Backbone of a measuring head: it joins optics, electronics and cover to a vertical carriage. Origin: optical axis, 39 below the carriage's lowest threads; x right, y back, mm.

- Carriage, 120 wide, face y 26: M5 threads, x ±38, z 39/180/340.
- Optics block and tube clamp, 60 wide, face y 18: M4 screws, x ±23, z 43/127/280. The head must come off with them in place.
- Cover, 258 wide inside, arched from z −3 to 418, lower corners cut off below z 52: M4 inserts at x ±118.4, z 370 and x ±73.5, z 13.5; pin holes 4.1 at x ±118.4, z 379.
- Circuit board: M3 standoffs, x 52/112, z 170/260.
- Camera, 29 square, turns about the axis, z 319–361.
- Turret: x ±36 free below z 8.
- A 6 mm key must reach screws behind, x ±73, z 157/277.
- Cables pass at x 100, z 285. M3 screws hold five cable tie mounts in front, at x −116, z 100; x ±39, z 158; x 39, z 310; x 104, z 345; and a cable clamp behind, at x 104.5, z 255.
- The head can land on hands, so weight counts. Worst push: 143 N up the axis.
- 120 a year.

Between carriage and optics there are 8 mm, so the backbone is a flat plate of that thickness, milled from 6061-T6 and faced on both sides.

Six countersunk M5 screws hold it to the carriage. Their heads begin 32.4 mm from the middle, just outside the 60 mm wide optics, so a key reaches them and the head comes off whole. The optics' M4 threads lie only 15 mm further in, which keeps the path of the 143 N push short.

The outline follows the cover's inside with about 1 mm of play. The cover's four screws enter from behind, and two 4 mm pins carry it while they are out.

Three pockets, 5 mm deep, leave a 3 mm skin and save about 30,500 x 5 x 0.0027 = 410 g. A fourth makes room for the camera: its corners swing 19.7 mm from the axis, but the plate begins at 18 mm.

Four 8 mm holes pass the key to the screws behind, and a 32 x 14 mm slot passes the cables.

The model, in CadQuery:

```python
"""Head plate."""

import math
import cadquery as cq

FAR = 700  # beyond every piece
CLEARANCE = {2: 2.4, 2.5: 2.9, 3: 3.4, 4: 4.5, 5: 5.5, 6: 6.6, 8: 9}
SUNK_HEAD = 2.24  # countersunk head over thread
DOWEL_GRIP = 0.02  # dowel holes in aluminium are reamed so much under size
MOUNT_X = 73
MOUNT_Z = (437, 557)
BOARD_MARGIN = 5
HEAD_Z = 380
COVER_WALL, GLUE_LINE = 3, 0.05
COVER_HALF, COVER_BACK, COVER_TOP, COVER_FOOT = 132, 26, 421, -6
COVER_DRAFTS = (3, 10)
COVER_CROWN_R = 560
CHIN, CHIN_SLOPE = (12, COVER_FOOT), 22  # y and z
JAW_Z = 52
JAW_LEAN = 33
COVER_R = 12
SCAN_TRAVEL = 100  # so far down, every objective focuses on the sample plate
SADDLE_SCREW = 6.5
LOOP_MOVING = (111, 255)  # x and z
CARRIAGE_SCREWS = (38, (39, 180, 340))
HEAD_PLATE_Y, HEAD_PLATE_SKIN = 18, 3
SIDE_BOSS_Z = 370
SIDE_BOSS_FLAT = 2
CHIN_BOSS_X = 75
CHIN_BOSS_FLAT = 8
BOSS_REACH = 10
COVER_PIN = (4, 24)
COVER_PIN_AT = 9
MOUNT_KEY_D, CAMERA_ROOM = 8, (16, (318, 376))  # key holes for the four M8, and a pocket in which the camera can turn
OPTICS_SCREWS = (23, (43, 127))
TUBE_CLAMP_Z = 280
HEAD_TIES = {"lamp": (-116, 100), "tube left": (-39, 158), "tube right": (39, 158), "camera supply": (39, 310), "camera data": (104, 345)}  # x and z on the head plate
HEAD_BOARD, HEAD_BOARD_AT, HEAD_SLOT = (70, 100), (82, 215), ((84, 116), (278, 292))
DISH_D = 100


def tan(degrees):
    return math.tan(math.radians(degrees))


def sin(degrees):
    return math.sin(math.radians(degrees))


def cos(degrees):
    return math.cos(math.radians(degrees))


def both(*values):
    """Each value to either side of zero."""
    return [side * v for v in values for side in (-1, 1)]


def grid(xs, zs):
    """Every point (x, z) of these coordinates."""
    return [(x, z) for x in xs for z in zs]


def shifted(points, dx, dz):
    return [(x + dx, z + dz) for x, z in points]


def block(xs, ys, zs, r):
    """A block between limits, with the corners along y rounded."""
    (x0, x1), (y0, y1), (z0, z1) = xs, ys, zs
    return (
        cq.Workplane("XY")
        .box(x1 - x0, y1 - y0, z1 - z0, centered=False)
        .edges("|Y")
        .fillet(r)
        .translate((x0, y0, z0))
    )


def on_wall(x, z, lean):
    """The left and right place of a boss whose wall passes (x, z) and faces outward, lean below level."""
    reach = BOSS_REACH + GLUE_LINE
    return [(side * (x - reach * cos(lean)), z + reach * sin(lean)) for side in both(1)]


CHIN_REACH = math.sqrt((COVER_CROWN_R - COVER_WALL) ** 2 - CHIN_BOSS_X**2)
CHIN_BOSS_LEAN = math.degrees(math.atan(CHIN_BOSS_X / CHIN_REACH / cos(CHIN_SLOPE)))
SIDE_BOSSES = on_wall(COVER_HALF - COVER_WALL - (COVER_BACK - HEAD_PLATE_Y + SIDE_BOSS_FLAT) * tan(COVER_DRAFTS[0]), SIDE_BOSS_Z, 0)
CHIN_BOSSES = on_wall(
    CHIN_BOSS_X,
    CHIN[1] + (COVER_CROWN_R - CHIN_REACH) / cos(CHIN_SLOPE) + (CHIN[0] - HEAD_PLATE_Y + CHIN_BOSS_FLAT) * tan(CHIN_SLOPE),
    90 - CHIN_BOSS_LEAN,
)
BOSS_SPOTS = SIDE_BOSSES + CHIN_BOSSES
COVER_PIN_SPOTS = shifted(SIDE_BOSSES, 0, COVER_PIN_AT)
CARRIAGE_SPOTS = grid(both(CARRIAGE_SCREWS[0]), CARRIAGE_SCREWS[1])
OPTICS_SPOTS = grid(both(OPTICS_SCREWS[0]), OPTICS_SCREWS[1])
TUBE_CLAMP_SPOTS = grid(both(OPTICS_SCREWS[0]), [TUBE_CLAMP_Z])
HEAD_BOARD_SPOTS = shifted(grid(both(HEAD_BOARD[0] / 2 - BOARD_MARGIN), both(HEAD_BOARD[1] / 2 - BOARD_MARGIN)), *HEAD_BOARD_AT)
HEAD_TIE_SPOTS = list(HEAD_TIES.values())
SADDLE_SPOT = (LOOP_MOVING[0] - SADDLE_SCREW, LOOP_MOVING[1])
MOUNT_KEY_SPOTS = shifted(grid(both(MOUNT_X), MOUNT_Z), 0, SCAN_TRAVEL - HEAD_Z)  # with the head lowered and its cover off, the whole module is unscrewed through these

inset = COVER_WALL + 1
half, low, jaw = COVER_HALF - inset, COVER_FOOT, COVER_HALF - (inset + 1.3) / cos(JAW_LEAN)
span = (HEAD_PLATE_Y, COVER_BACK)
front = cq.Workplane("XZ", origin=(0, HEAD_PLATE_Y, 0))
back = cq.Workplane("ZX", origin=(0, COVER_BACK, 0))  # local coordinates are (z, x)

# the outline, between an arched top and an arched underside
side = [(jaw - (JAW_Z - low) * tan(JAW_LEAN), low), (half, JAW_Z + (half - jaw) / tan(JAW_LEAN)), (half, COVER_TOP)]
top_arch = cq.Workplane("XZ").moveTo(0, COVER_TOP - COVER_CROWN_R).circle(COVER_CROWN_R - inset).extrude(FAR, both=True)
foot_arch = cq.Workplane("XZ").moveTo(0, COVER_FOOT + COVER_CROWN_R).circle(COVER_CROWN_R - inset).extrude(FAR, both=True)
plate = (
    cq.Workplane("XZ", origin=(0, HEAD_PLATE_Y, 0))
    .polyline(side + [(-x, z) for x, z in reversed(side)])
    .close()
    .extrude(HEAD_PLATE_Y - COVER_BACK)
    .intersect(top_arch)
    .intersect(foot_arch)
    .edges("|Y")
    .fillet(COVER_R - COVER_WALL)
)

plate = plate.cut(block(both(DISH_D / 2 - 14), span, (-FAR, 8), 4))  # room for the turret
plate = plate.cut(block(HEAD_SLOT[0], span, HEAD_SLOT[1], 5))
for xs, zs in (((-108, -46), (60, 395)), ((46, 108), (60, 148)), ((46, 96), (305, 395)), (both(CAMERA_ROOM[0]), CAMERA_ROOM[1])):
    plate = plate.cut(block(xs, (HEAD_PLATE_Y, COVER_BACK - HEAD_PLATE_SKIN), zs, 8))

plate = plate.copyWorkplane(front).pushPoints(CARRIAGE_SPOTS).cskHole(CLEARANCE[5], SUNK_HEAD * 5, 90)
plate = plate.copyWorkplane(back).pushPoints([(z, x) for x, z in BOSS_SPOTS]).cskHole(CLEARANCE[4], SUNK_HEAD * 4, 90)
for spots, d in (
    (OPTICS_SPOTS + TUBE_CLAMP_SPOTS, 4),
    (MOUNT_KEY_SPOTS, MOUNT_KEY_D),
    (COVER_PIN_SPOTS, COVER_PIN[0] - DOWEL_GRIP),
    (HEAD_BOARD_SPOTS + HEAD_TIE_SPOTS + [SADDLE_SPOT], 3),
):
    plate = plate.copyWorkplane(front).pushPoints(spots).hole(d)

result = plate
```
